This is the belly of a 1.9 kg hand-thrown flying wing that lands on grass at 1.5 m/s sink; 1,000 are needed a year. Measured from nose (y), centreline (x) and belly (z), it meets an upper shell at z = 30 mm and carries a 3 mm equipment tray, up to 118 mm wide, from y = 54 to 278, with its underside at z = 13, screw heads below it and 16 mm straps round it at y = 71, 91, 156 and 176. It also takes a 41 × 89 mm transmitter seat at x = −133, a receiver at x = 144, a V aerial at x = 130, a 26 × 52 mm speed controller at y = 356, a 28 × 22.5 mm camera bracket at x = 97, y = 47.75, a 10 mm wing sleeve across y = 286, z = 33, and, at x = ±190, wing tongues 28 × 3 mm reaching 27 mm in at y = 178 and 13 × 7 mm lead sockets at y = 312. An M4 screw with a 7.6 mm head comes up through the belly into each tongue at x = ±175. The thrower grips it near the balance point, y = 206 to 219.

The landing brings in 0.5 × 1.9 × 1.5² = 2.1 J, which bead foam takes by squashing and springing back. At 1,000 a year a steam mould also forms every bay at once, so all the seats open upward with 1.5° of draft and only the grip pockets are formed from below. The strap troughs have upright sides, but at 3 mm deep the foam gives enough to let go of the mould.

The main floor is at z = 13 mm, which leaves up to 13 mm of foam under the tray, and less toward the nose. Troughs 18 mm wide and 3 mm deep cross it under the four straps. Their ends ramp up, so a new strap can be pushed under a glued-down tray. Small round recesses clear the screw heads. The side bays are shallower, with floors at z = 24, because the belly rises toward the wing.

For the throw there are two pockets, 22 × 52 mm and about 19 mm deep, with 86 mm of keel between them to pinch. Their steep front walls stand at y = 211, within the balance range, so the wing lies nearly level in the hand. The push itself does lift the nose: it acts near z = 10, about 25 mm below the centre of mass, which makes 0.25 N m for every 10 N. The thrower's grip has to hold the nose down until release, and the first throws, with and without the payload, must show that it can.

The slots for the wing tongues flare at the mouth to guide them in.

The part in CadQuery (millimetres):

```python
"""Lower shell."""

import math
import cadquery as cq

ROOT_X, TIP_X = 190, 575
ROOT_NOSE, TIP_NOSE = (106, 29.5), (341, 44)
EDGE_T, BODY_EDGE_T = 3, 4.5  # trailing edges, as thin as bead foam fills
AEROFOIL = [(0, 0, 0), (0.5, 0.85, 0.6), (2, 1.85, 1.2), (5, 3.1, 1.85), (10, 4.3, 2.4), (20, 5.45, 2.85), (30, 5.7, 2.95),
            (45, 5.15, 2.8), (60, 3.85, 2.35), (75, 2.2, 1.65), (90, 0.7, 0.75), (100, 0, 0)]
RIB_POINTS = 22
DRAFT = 1.5
SPLIT_Z = 30  # glue line between the shells
TAIL_Y, MOTOR_Z = 497, 41
NOSE_BLEND, NOSE_R, TAIL_R = 29, 58, 18
BODY_TAIL = [(-18, 499, MOTOR_Z), (0, 505, MOTOR_Z), (18, 499, MOTOR_Z), (33, 488, 41), (57, 464, 40), (74, 451, 38), (91, 443, 36),
             (115, 437, 34), (140, 435, 33), (165, 436, 32), (200, 440, 31)]
FUSELAGE = [(0, 58, 13, 135, 160), (60, 73, 4, 135, 180), (110, 83, 0, 132, 188), (165, 88, 0, 126, 188), (240, 89, 0, 118, 188),
            (315, 85, 4, 102, 160), (360, 80, 8, 90, 125), (430, 72, 14, 70, 80), (505, 63, 19, 62, 62)]
FAIRING = [(20, 84, 110, 17, 34), (26, 77, 116, 13.5, 37), (36, 71, 123, 12.5, 39), (52, 67, 131, 12.5, 41), (78, 72, 141, 17, 41), (104, 92, 144, 24, 38)]
FLOOR_Z, REAR_FLOOR_Z, SIDE_FLOOR_Z = 13, 19, 24
MAIN_BAY = [(60, 52.5), (68, 64), (70, 100), (70, 203), (35, 203), (35, 284)]
GRIP_X, GRIP_Y, GRIP, GRIP_Z = 54, 237, (22, 52), 20  # finger pockets in the belly for the hand launch, from the balance point aft
REAR_BAY = [(50, 272), (46, 340), (26, 398), (16, 426)]
BELLY_PAN = [(215, -20), (215, 356), (100, 380), (76, 401), (34, 448)]  # outline of the lower shell
SIDE_X = 133
SIDE_Y = 192
SIDE_BAY = (45, 56)
SIDE_INLET_Y, SIDE_OUTLET_Y, SIDE_VENT = 131, 254, (28, 11)
JOINER_Y = 286
JOINER_Z = 33
SLEEVE_D = 10
PLY = 3
TONGUE_Y = 178
TONGUE_W = 28
TONGUE_IN = 27
LOCK_X = 175
LEAD_IN = 30
MOUTH_FLARE = 2
ROOT_PLUG_Y = 312
ROOT_PLUG = (12, 13, 7)
SERVO_CHANNEL = (9, 6)
CELL_D, CELL_L, CELL_PITCH = 18.4, 65, 18.5
PACK_FRONT = 53
STRIP_T = 0.3
CARD_T = 0.5
SHRINK_T = 0.3
STRAP_Y = (71, 91)
TROUGH = (18, 3, 10)
PAYLOAD_SEAT, PAYLOAD_STRAP_PITCH = (106, 63), 20  # takes a load 45 high
PACK_SLIDE = 11  # room ahead of the seat, in which the pack comes out from under the nose deck while the payload stays
STACK_Y = 242
STACK_PITCH = 30.5
CAMERA_X = 97
CAMERA_Y = 44
CAMERA_Z = 28.5
CAMERA = (22, 15, 22)
LENS_D = 18
BRACKET_T = 3
DRIVER_D = 6
DIPOLE_ARM, DIPOLE_SPREAD, DIPOLE_D, DIPOLE_FEED = 82, 42, 2.8, (130, 192, 28)
PACK_SECTION = (5 * CELL_PITCH + CELL_D, CELL_PITCH + CELL_D)
PACK_HALF = CELL_L / 2 + STRIP_T + CARD_T
PACK_X = PACK_SECTION[0] / 2 + SHRINK_T
PACK_Y = PACK_FRONT + PACK_HALF + SHRINK_T
PACK_REAR = 2 * PACK_Y - PACK_FRONT
STOP_Y = PACK_REAR + 0.3 + PLY / 2
PAYLOAD_Y = STOP_Y + PACK_SLIDE + (PLY + PAYLOAD_SEAT[1]) / 2
PAYLOAD_STRAP_Y = [PAYLOAD_Y + s * PAYLOAD_STRAP_PITCH / 2 for s in (-1, 1)]
SEAT_X = PAYLOAD_SEAT[0] / 2 + 2 * PLY
DIPOLE_WAYS = [cq.Vector(s * math.sin(math.radians(DIPOLE_SPREAD)), -math.cos(math.radians(DIPOLE_SPREAD)), 0) for s in (1, -1)]
STACK_HOLES = [(i * STACK_PITCH / 2, j * STACK_PITCH / 2) for i in (1, -1) for j in (1, -1)]
LEAN = math.tan(math.radians(DRAFT))


def curve(rows, at, column=1):
    """A column of a table, read on a smooth curve that doesn't overshoot its rows."""
    xs, ys = [r[0] for r in rows], [r[column] for r in rows]
    rates = [(b - a) / (q - p) for p, q, a, b in zip(xs, xs[1:], ys, ys[1:])]
    slopes = [rates[0], *(2 * p * q / (p + q) if p * q > 0 else 0 for p, q in zip(rates, rates[1:])), rates[-1]]
    k = min(max(sum(x <= at for x in xs) - 1, 0), len(xs) - 2)
    h = xs[k + 1] - xs[k]
    t = (at - xs[k]) / h
    return (1 + 2 * t) * (1 - t) ** 2 * ys[k] + t * (1 - t) ** 2 * h * slopes[k] + t * t * (3 - 2 * t) * ys[k + 1] + t * t * (t - 1) * h * slopes[k + 1]


def steps(first, last, count):
    return [first + (last - first) * k / (count - 1) for k in range(count)]


def evenly(rows, count):
    """The table again, at even steps of its first column."""
    return [(at, *(curve(rows, at, c) for c in range(1, len(rows[0])))) for at in steps(rows[0][0], rows[-1][0], count)]


def both_halves(half):
    return [*half, *((-x, y) for x, y in reversed(half))]


def along_span(root, tip, x):
    return [a + (b - a) * (abs(x) - ROOT_X) / (TIP_X - ROOT_X) for a, b in zip(root, tip)]


def rounding(distance, radius):
    """0 at an edge, rising on a quarter circle to 1."""
    return math.sqrt(1 - (1 - min(max(distance / radius, 0), 1)) ** 2)


def chord_shares():
    """Stations of a rib, closer together at its ends."""
    return [(1 - math.cos(a)) / 2 for a in steps(0, math.pi, RIB_POINTS)]


def section_height(share, chord, side, edge_t=EDGE_T):
    """The skin above (side 1) or below (-1) the chord line."""
    share = min(max(share, 0), 1)
    table = [(math.sqrt(at / 100), above, below) for at, above, below in AEROFOIL]
    edge = edge_t / 2 * share * rounding((1 - share) * chord, 2 * EDGE_T)
    return side * (curve(table, math.sqrt(share), 1 if side > 0 else 2) * chord / 100 + edge)


def body_chord(x):
    """Nose and tail of the centre body at x: the wing's leading edge, rounded over the middle."""
    apex = along_span(ROOT_NOSE, TIP_NOSE, 0)[0]
    return along_span(ROOT_NOSE, TIP_NOSE, x)[0] - apex * max(1 - abs(x) / NOSE_BLEND, 0) ** 2, curve(BODY_TAIL, abs(x))


def body_z(x, y, side=1):
    """The centre body's skin: the wing section, with the fuselage blended over it."""
    nose, tail = body_chord(x)
    share = min(max((y - nose) / (tail - nose), 0), 1)
    level = BODY_TAIL[-1][2]
    middle = ROOT_NOSE[1] + (level - ROOT_NOSE[1]) * share + (curve(BODY_TAIL, abs(x), 2) - level) * share ** 10
    wing = middle + section_height(share, tail - nose, side, edge_t=BODY_EDGE_T)
    height, half_width = (curve(FUSELAGE, y, c) for c in ((1, 3) if side > 0 else (2, 4)))
    shoulder = max(1 - (abs(x) / half_width) ** 3, 0) ** 2.6
    return wing + (height - wing) * shoulder * rounding(y - nose, NOSE_R) * rounding(tail - y, TAIL_R)


def skin_line(points):
    """One side of a rib. It leaves the nose, and meets the tail, square to the chord."""
    up = cq.Vector(0, 0, 1)
    first, last = points[1] - points[0], points[-1] - points[-2]
    ways = [up * first.dot(up), up * last.dot(up)]
    return cq.Edge.makeSpline(points, tangents=ways, parameters=list(range(len(points))), scale=False)


def pocket(outline, floor_z, depth, radius=3.0, draft=DRAFT):
    """A drafted pocket on a polygon. It opens upward, or downward if depth is negative."""
    floor = cq.Wire.makePolygon([cq.Vector(x, y, 0) for x, y in outline], close=True)
    if radius:
        floor = floor.fillet2D(radius, floor.Vertices())
    mouth = floor.offset2D(abs(depth) * math.tan(math.radians(draft)), "intersection")[0]
    tool = cq.Solid.makeLoft([floor, mouth.translate(cq.Vector(0, 0, depth))], True)
    return tool.translate(cq.Vector(0, 0, floor_z))


def rectangle(x, y, width, length):
    return [(x + i * width / 2, y + j * length / 2) for i, j in ((-1, -1), (1, -1), (1, 1), (-1, 1))]


def round_pocket(x, y, diameter, floor_z, depth):
    return cq.Solid.makeCone(diameter / 2, diameter / 2 + LEAN * depth, depth, cq.Vector(x, y, floor_z), cq.Vector(0, 0, 1))


def groove(start, end, diameter, depth):
    """A round-bottomed groove for a tube or a lead. It opens downward, or upward if depth is negative."""
    start, end = cq.Vector(start), cq.Vector(end)
    way, radius = (end - start).normalized(), diameter / 2 + 0.05
    mouth = radius + LEAN * abs(depth)
    return (
        cq.Workplane(cq.Plane(origin=start, xDir=cq.Vector(0, 0, 1).cross(way), normal=way))
        .moveTo(radius, 0)
        .threePointArc((0, math.copysign(radius, depth)), (-radius, 0))
        .lineTo(-mouth, -depth)
        .lineTo(mouth, -depth)
        .close()
        .extrude((end - start).Length)
        .val()
    )


def end_cut():
    """What is cut from the end of a moulding, so that its face has draft above and below the glue line."""
    return (
        cq.Workplane("XZ", origin=(ROOT_X, -60, SPLIT_Z))
        .polyline([(0, 0), (-30 * LEAN / 2, -30), (60, -30), (60, 30), (-30 * LEAN / 2, 30)])
        .close()
        .extrude(-(TAIL_Y + 160))
        .val()
    )


def on_both_sides(shapes):
    return [*shapes, *(s.mirror("YZ") for s in shapes)]


def fairing():
    """The camera's fairing, moulded with the left leading edge."""
    sections = []
    for y, inner, outer, bottom, top in evenly(FAIRING, 12):
        across = [((inner + outer) / 2 - (outer - inner) / 2 * math.cos(a), round(math.sin(a), 9) ** 0.7) for a in steps(0, math.pi, 11)]
        widest = ROOT_NOSE[1] + 0.3
        sections.append(cq.Wire.assembleEdges([skin_line([cq.Vector(x, y, widest + (z - widest) * rise) for x, rise in across]) for z in (top, bottom)]))
    return cq.Solid.makeLoft(sections)


def body_skin():
    """The centre body as one lofted solid, a little wider and longer than it ends."""
    ribs = []
    for x in steps(-ROOT_X - 6, ROOT_X + 6, 45):
        nose, tail = body_chord(x)
        stations = [nose + (tail - nose) * share for share in chord_shares()]
        ribs.append(cq.Wire.assembleEdges([skin_line([cq.Vector(x, y, round(body_z(x, y, side), 5)) for y in stations]) for side in (1, -1)]))
    return cq.Solid.makeLoft(ribs)


def centre_body():
    """The outside of the centre body, up to the glue line and a little beyond, from which the lower shell is cut."""
    body = cq.Workplane(obj=body_skin()).union(fairing())
    for end in on_both_sides([end_cut()]):
        body = body.cut(end)
    return body


def belly_plug():
    """The lower shell's share of the centre body."""
    return pocket(both_halves(BELLY_PAN), SPLIT_Z, -40, 8)


def camera_pocket():
    """Room for the camera in its bracket, and a trough for the lens."""
    room = rectangle(CAMERA_X, CAMERA_Y + 3.5, CAMERA[0] + 2 * BRACKET_T + 0.1, CAMERA[1] + 8)
    return [pocket(room, CAMERA_Z - CAMERA[2] / 2, 40, 0.5), groove((CAMERA_X, 8, CAMERA_Z), (CAMERA_X, CAMERA_Y, CAMERA_Z), LENS_D + 0.5, -30)]


def driver_way(depth):
    """Each shell's half of the hole through which a driver reaches the camera's outer screw"""
    return groove((CAMERA_X, CAMERA_Y, CAMERA_Z), (CAMERA_X + 40, CAMERA_Y, CAMERA_Z), DRIVER_D, depth)


def tongue_mouth(z):
    """The flare below the mouth of a tongue's slot, whose wall is at z"""
    slope = cq.Location(cq.Vector(ROOT_X, TONGUE_Y, z - MOUTH_FLARE), cq.Vector(0, 1, 0), LEAD_IN - 10)
    return pocket(rectangle(0, 0, 14, TONGUE_W + 2), 0, 6, 0, draft=LEAD_IN - 8).moved(slope)


def root_socket_seat():
    """The lower half of the root socket's seat, with a shoulder behind it, and of the straight channel for its lead"""
    length, width, height = ROOT_PLUG
    return [pocket(rectangle(ROOT_X, ROOT_PLUG_Y, 2 * length + 0.2, width + 0.1), SPLIT_Z - height / 2, 5, 0),
            pocket(rectangle(112, ROOT_PLUG_Y, 140, SERVO_CHANNEL[0]), SPLIT_Z - SERVO_CHANNEL[1] / 2, 4, 0)]


def strap_trough(y, half_width):
    """A strap's way under the tray. Its ramps lead a new strap down at one edge of the tray and up at the other"""
    width, depth, run = TROUGH
    floor = FLOOR_Z - depth
    return (
        cq.Workplane("XZ", origin=(0, y, 0))
        .polyline(both_halves([(half_width - 2, floor), (half_width - 2 + run, FLOOR_Z + 1)]))
        .close()
        .extrude(width / 2, both=True)
        .edges("|Y and <Z")
        .fillet(15)
        .val()
    )


def lower_shell_top_cuts():
    """Bays, and room for the straps, screw heads, joiner, tongues, root sockets and dipole"""
    side_bay = rectangle(SIDE_X, (SIDE_INLET_Y + SIDE_OUTLET_Y) / 2, SIDE_BAY[0], SIDE_OUTLET_Y - SIDE_INLET_Y + SIDE_VENT[1] + 4)
    side = [pocket(side_bay, SIDE_FLOOR_Z, 10), pocket(rectangle(ROOT_X, TONGUE_Y, 2 * TONGUE_IN + 3, TONGUE_W + 0.4), SPLIT_Z - PLY - 0.2, 8, 2),
            tongue_mouth(SPLIT_Z - PLY - 0.2), round_pocket(LOCK_X, TONGUE_Y, 9, 8, 26), *root_socket_seat()]
    heads = [round_pocket(x0 + x, y0 + y, 8, z - 2.5, 4) for x0, y0, z in ((0, STACK_Y, FLOOR_Z), (-SIDE_X, SIDE_Y, SIDE_FLOOR_Z)) for x, y in STACK_HOLES]
    troughs = [*(strap_trough(y, PACK_X) for y in STRAP_Y), *(strap_trough(y, SEAT_X) for y in PAYLOAD_STRAP_Y)]
    feed = cq.Vector(*DIPOLE_FEED)
    dipole = [groove(feed + way * 15, feed + way * (DIPOLE_ARM + 0.5), DIPOLE_D + 0.2, -4) for way in DIPOLE_WAYS]
    return [pocket(both_halves(MAIN_BAY), FLOOR_Z, 22, 6), pocket(both_halves(REAR_BAY), REAR_FLOOR_Z, 16, 6), *troughs, *dipole,
            groove((-ROOT_X - 5, JOINER_Y, JOINER_Z), (ROOT_X + 5, JOINER_Y, JOINER_Z), SLEEVE_D, -4), *camera_pocket(), driver_way(-4), *heads, *on_both_sides(side)]


def lower_shell_under_cuts():
    """Thumb and fingers pinch the keel between these pockets, and throw against their steep front walls"""
    return on_both_sides([pocket(rectangle(GRIP_X, GRIP_Y, *GRIP), GRIP_Z, -26, 8)])


def make_lower_shell():
    shell = centre_body().intersect(belly_plug()).val()
    shell = shell.cut(*lower_shell_top_cuts()).clean()
    shell = shell.cut(*lower_shell_under_cuts()).clean()
    return cq.Workplane(obj=shell)


result = make_lower_shell()
```
